A stepper motor's front end bolts to a 130 mm square seat with a 100 mm recess and four M10 screws on a 109.6 mm square, and holds a 47 x 14 mm bearing that lies 4 to 18 mm behind the mounting face, true to the housing within 0.02 mm. The housing tube, 128 mm outside with a 122.5 mm H6 register 5 mm deep, starts 19 mm behind that face; four M5 tie screws at 56 mm radius on the diagonals come from the rear, end 14.6 mm behind that face and pull with 4 kN each, a 2 mm clocking pin at 270 degrees reaches 57.9 mm radius, 21.5 mm behind it, and a 68 mm retaining ring with four M4 screws at 29 mm radius on the same diagonals holds the bearing. The 19 mm shaft passes out through the front; from there a sleeve presses the bearing's 28.6 mm inner ring onto it, and a circlip, 28 mm over its lugs, goes on in front of that ring. The bearing brings 1.8 kN radially and 260 N of thrust, the motor reacts 30 N m, winding parts begin 23.9 mm behind the face; 1,500 a year.

The rotor's centring depends on this piece, so the bearing pocket, the spigot and the tube's seat are turned in one chucking. The blank is a gravity die casting in A356, which suits 1,500 a year and lets me core out what would otherwise be a solid block 23 mm deep behind the mounting face.

Four wells open to the rear with 3 degrees of draft. They leave a floor at least 5 mm thick, 5 mm ribs, and 14 mm bosses for the tie screws. The hub keeps 6.5 mm of wall round the pocket.

The pocket is 13.8 mm deep, so the 14 mm bearing stands 0.2 mm proud and the retaining ring always grips it. Its shoulder is relieved inside 41 mm and touches the outer ring only. The 122.48 mm spigot is 4 mm long and stops 1 mm short of the register's end. M5 threads run 12 mm deep. The tie screws enter 8.4 mm, of which some 7.4 mm is full thread; 4 kN shears that with about 54 MPa, which A356 bears, and the rest keeps the screws from bottoming. A notch in the spigot takes the clocking pin.

The part in FreeCAD (millimetres):

```python
"""Front flange. z = 0 is the mounting face."""

import math
import FreeCAD as App
import Part
from FreeCAD import Vector

frame = 130
corner_cut = 5
plate_t = 14
collar_len = 5
body_d = 128
tube_at = -plate_t - collar_len
pilot_d, pilot_h = 100, 4  # pilot 100 h7
mount_pitch, mount_hole = 109.6, 10.3  # 130 frame: four M10 holes on a 155 bolt circle
edge_break = 0.3
lead_in = 0.5
collar_blend = 0.4
tie_r = 56
tie_d = 5
tie_angle = 45
clock_d, clock_len, clock_angle = 2, 6, -90
clock_tip = body_d / 2 - 0.1 - clock_len  # from the axis
clock_w, clock_depth = clock_d + 0.1, 3  # the notches; their depth in the spigots
bearing_d = 47
bearing_w = 14
pocket_d = bearing_d + 0.015
front_bearing_at = -4
spigot_len, spigot_play = 4, 0.02  # fine-turned h6 in ground H6 registers: they centre the rotor
shaft_hole = 32  # passes the press's sleeve and the circlip
ring_relief_d, ring_relief = 41, 1.5
cap_at = front_bearing_at - bearing_w
cap_d = 68
cap_nip = 0.2
cap_r = 29
cap_screw_d = 4
cap_thread = 9
cap_pilot_d, cap_pilot, cap_boss_d = cap_d + 0.4, 2, 11
front_bore = 122.5
hub_d, well_d = 60, 110
rib_w, boss_d = 5, 14
well_corner, well_fillet, cast_draft = 3, 2, 3
floor_t = 5
hub_at = cap_at + cap_nip
dish_d, dish_at = 92, hub_at - cap_pilot
tie_thread = 12
AXIS = Vector(0, 0, 1)


def polar(r, angle):
    return r * math.cos(math.radians(angle)), r * math.sin(math.radians(angle))


def turned(points):
    """A round piece, from the (radius, z) corners of its half section."""
    corners = [Vector(r, 0, z) for r, z in points]
    section = Part.Face(Part.makePolygon(corners + corners[:1]))
    return section.revolve(Vector(0, 0, 0), AXIS, 360)


def flange_outline():
    h = frame / 2
    c = h - corner_cut
    corners = [Vector(x, y, 0) for x, y in (
        (h, -c), (h, c), (c, h), (-c, h), (-h, c), (-h, -c), (-c, -h), (c, -h))]
    return Part.Face(Part.makePolygon(corners + corners[:1]))


def toward(centre, target, distance):
    return centre + (target - centre).normalize() * distance


def circles_meet(r1, x2, r2):
    """Where a circle round the origin meets one round (x2, 0), on the +y side."""
    x = (r1 ** 2 - r2 ** 2 + x2 ** 2) / (2 * x2)
    return Vector(x, math.sqrt(r1 ** 2 - x ** 2), 0)


def well_outline(inset, z):
    """One well between a rib along +x and a rib along +y, drawn in by inset."""
    origin = Vector(0, 0, 0)
    boss = Vector(tie_r, 0, 0)
    cap_boss = Vector(cap_r, 0, 0)
    boss_r, cap_boss_r = boss_d / 2, cap_boss_d / 2

    # centres of the corner rounds along the +x rib, from the rim to the hub
    y = rib_w / 2 + well_corner
    at_rim = circles_meet(well_d / 2 - well_corner, tie_r, boss_r + well_corner)
    at_boss = Vector(tie_r - math.sqrt((boss_r + well_corner) ** 2 - y ** 2), y, 0)
    at_cap_boss = Vector(cap_r + math.sqrt((cap_boss_r + well_corner) ** 2 - y ** 2), y, 0)
    at_hub = circles_meet(hub_d / 2 + well_corner, cap_r, cap_boss_r + well_corner)

    side = [
        toward(origin, at_rim, well_d / 2 - inset),
        toward(boss, at_rim, boss_r + inset),
        toward(boss, at_boss, boss_r + inset),
        Vector(at_boss.x, rib_w / 2 + inset, 0),
        Vector(at_cap_boss.x, rib_w / 2 + inset, 0),
        toward(cap_boss, at_cap_boss, cap_boss_r + inset),
        toward(cap_boss, at_hub, cap_boss_r + inset),
        toward(origin, at_hub, hub_d / 2 + inset),
    ]
    side_centres = [at_rim, boss, at_boss, None, at_cap_boss, cap_boss, at_hub]  # None: straight

    # the other side is the same, with x and y swapped
    points = side + [Vector(p.y, p.x, 0) for p in reversed(side)]
    centres = side_centres + [origin]
    centres += [c and Vector(c.y, c.x, 0) for c in reversed(side_centres)] + [origin]

    edges = []
    lift = Vector(0, 0, z)
    for i, centre in enumerate(centres):
        p, q = points[i], points[(i + 1) % len(points)]
        if centre is None:
            edges.append(Part.LineSegment(p + lift, q + lift).toShape())
        else:
            middle = toward(centre, (p + q) * 0.5, (p - centre).Length)
            edges.append(Part.Arc(p + lift, middle + lift, q + lift).toShape())
    return Part.Wire(edges)


def clock_notch():
    """The notch that takes a clocking pin, open to the rim."""
    w = clock_w / 2
    a, b = Vector(clock_tip, -w, 0), Vector(clock_tip + clock_len, -w, 0)
    c, d = Vector(clock_tip + clock_len, w, 0), Vector(clock_tip, w, 0)
    notch = Part.Face(Part.Wire([
        Part.LineSegment(a, b).toShape(),
        Part.LineSegment(b, c).toShape(),
        Part.LineSegment(c, d).toShape(),
        Part.Arc(d, Vector(clock_tip - w, 0, 0), a).toShape(),
    ]))
    return notch.rotated(Vector(0, 0, 0), AXIS, clock_angle)


flange_inner = tube_at - spigot_len
flange_spigot = front_bore - spigot_play
dish_rim = dish_d + 2 * (dish_at - flange_inner)
cap_places = [polar(cap_r, tie_angle + 90 * k) for k in range(4)]
tie_places = [polar(tie_r, tie_angle + 90 * k) for k in range(4)]


def flange_wells():
    """Four cored wells between hub, rim, ribs and screw bosses, sunk from the inner face."""
    depth = -flange_inner - floor_t
    inset = depth * math.tan(math.radians(cast_draft))
    core = Part.makeLoft([well_outline(0, flange_inner), well_outline(inset, -floor_t)], True, True)
    floor_edges = [e for e in core.Edges if abs(e.CenterOfMass.z + floor_t) < 0.01]
    core = core.makeFillet(well_fillet, floor_edges)
    return [core.rotated(Vector(0, 0, 0), AXIS, tie_angle + 90 * k) for k in range(4)]


plate = flange_outline().translated(Vector(0, 0, -plate_t)).extrude(Vector(0, 0, plate_t))
plate = plate.makeChamfer(lead_in, [e for e in plate.Edges if e.BoundBox.ZLength < 0.01])
body = turned([
    (0, pilot_h), (pilot_d / 2 - lead_in, pilot_h), (pilot_d / 2, pilot_h - lead_in), (pilot_d / 2, -plate_t),
    (body_d / 2, -plate_t), (body_d / 2, tube_at + edge_break), (body_d / 2 - edge_break, tube_at),
    (flange_spigot / 2, tube_at), (flange_spigot / 2, flange_inner + lead_in), (flange_spigot / 2 - lead_in, flange_inner),
    (dish_rim / 2, flange_inner), (dish_d / 2, dish_at), (0, dish_at)])
flange = plate.fuse(body).removeSplitter()
flange = flange.makeFillet(collar_blend, [
    e for e in flange.Edges
    if isinstance(e.Curve, Part.Circle) and abs(e.CenterOfMass.z + plate_t) < 0.1])

# the cap's pilot, and the bearing pocket; its shoulder touches the outer ring only
flange = flange.cut(turned([
    (0, dish_at), (cap_pilot_d / 2 + lead_in, dish_at), (cap_pilot_d / 2, dish_at + lead_in), (cap_pilot_d / 2, hub_at),
    (pocket_d / 2 + lead_in, hub_at), (pocket_d / 2, hub_at + lead_in), (pocket_d / 2, front_bearing_at),
    (ring_relief_d / 2, front_bearing_at), (ring_relief_d / 2, front_bearing_at + ring_relief),
    (shaft_hole / 2, front_bearing_at + ring_relief), (shaft_hole / 2, pilot_h), (0, pilot_h)]))

for well in flange_wells():
    flange = flange.cut(well)

holes = []
for x in (-mount_pitch / 2, mount_pitch / 2):
    for y in (-mount_pitch / 2, mount_pitch / 2):
        holes.append(Part.makeCylinder(mount_hole / 2, plate_t + 2, Vector(x, y, -plate_t - 1)))

cap_hole = turned([
    (0, 0), (cap_screw_d / 2, 0), (cap_screw_d / 2, cap_thread),
    (1.65, cap_thread), (1.65, cap_thread + 2), (0, cap_thread + 2)])
holes += [cap_hole.translated(Vector(x, y, hub_at)) for x, y in cap_places]

holes.append(clock_notch().translated(Vector(0, 0, flange_inner)).extrude(Vector(0, 0, clock_depth)))

tie_hole = turned([
    (0, 0), (tie_d / 2 + lead_in, 0), (tie_d / 2, lead_in), (tie_d / 2, tie_thread),
    (2.1, tie_thread), (2.1, tie_thread + 2), (0, tie_thread + 2)])
holes += [tie_hole.translated(Vector(x, y, flange_inner)) for x, y in tie_places]

flange = flange.cut(holes)

result = flange
Part.show(result)
```
